Isopropanol vapour, heavier than air, gathers in two places of a soldering machine: in a spill basin with its rim 282 mm above the floor, and around two open flux trays with rims at 995 mm, one on either side of the machine. An upright duct in the middle draws it off. It hangs in the 2 mm steel roof sheet, whose top is at 2,050 mm, and passes through a 104 mm hole in a deck from 795 to 815 mm. Above the roof, the works' flexible DN100 extraction hose is pushed over its end and needs 80 mm of length. The roof is powder-coated once everything on it is fitted. One a machine, 100 a year.

The hose wants a round end of 100 mm, so the whole duct is one piece of steel tube, 100 mm outside with a 2 mm wall. It is sawn to length and drilled. S235 welds to the roof sheet and takes the same coat.

It is 1,848 mm long. The open foot ends level with the basin's rim, where the heavy vapour lies, and the top stands 80 mm above the roof for the hose. In the deck's hole it has 2 mm of play all round, so the deck steadies it without a fixing.

The duct has four 40 mm ports toward the flux trays, two on each side. One pair is level with the trays' rims and one 40 mm above the deck, where vapour that spills over settles. Together they open 50 cm², less than the 72 cm² bore, so the foot still draws.

A plain tube, open only at its foot, would leave the vapour at the trays and on the deck where it is. So the tube is drilled through both sides that face the trays, with the holes' centres 573 mm and 713 mm above the foot.

The part in FreeCAD (millimetres):

```python
"""Vapour duct. Upright, with z = 0 at its foot, 282 mm above the floor."""

import FreeCAD as App
import Part
from FreeCAD import Vector

HEIGHT = 2050
SKIRT_Z = 150
FLOOR_T = 2
TUBE = 60
FLOOR_Z = SKIRT_Z + TUBE
DUCT_WALL = 2
EXHAUST_H = 80
BUND = (240, 1420, 70)
DECK_Z = 815
FLUX_RIM = 995
VAPOUR_D = 100
VAPOUR_PORT = 40
VAPOUR_Z = FLOOR_Z + FLOOR_T + BUND[2]

# Draws the heavy vapour from the spill basin with its foot, and from the flux trays with its ports
length = HEIGHT + EXHAUST_H - VAPOUR_Z
piece = Part.makeCylinder(VAPOUR_D / 2, length)
piece = piece.cut(Part.makeCylinder(VAPOUR_D / 2 - DUCT_WALL, length))

# Ports through both walls, along y toward the trays: over the deck, and level with the trays' rims
for z in (DECK_Z + VAPOUR_PORT, FLUX_RIM):
    piece = piece.cut(Part.makeCylinder(VAPOUR_PORT / 2, 2 * VAPOUR_D, Vector(0, -VAPOUR_D, z - VAPOUR_Z), Vector(0, 1, 0)))

result = piece
Part.show(result)
```
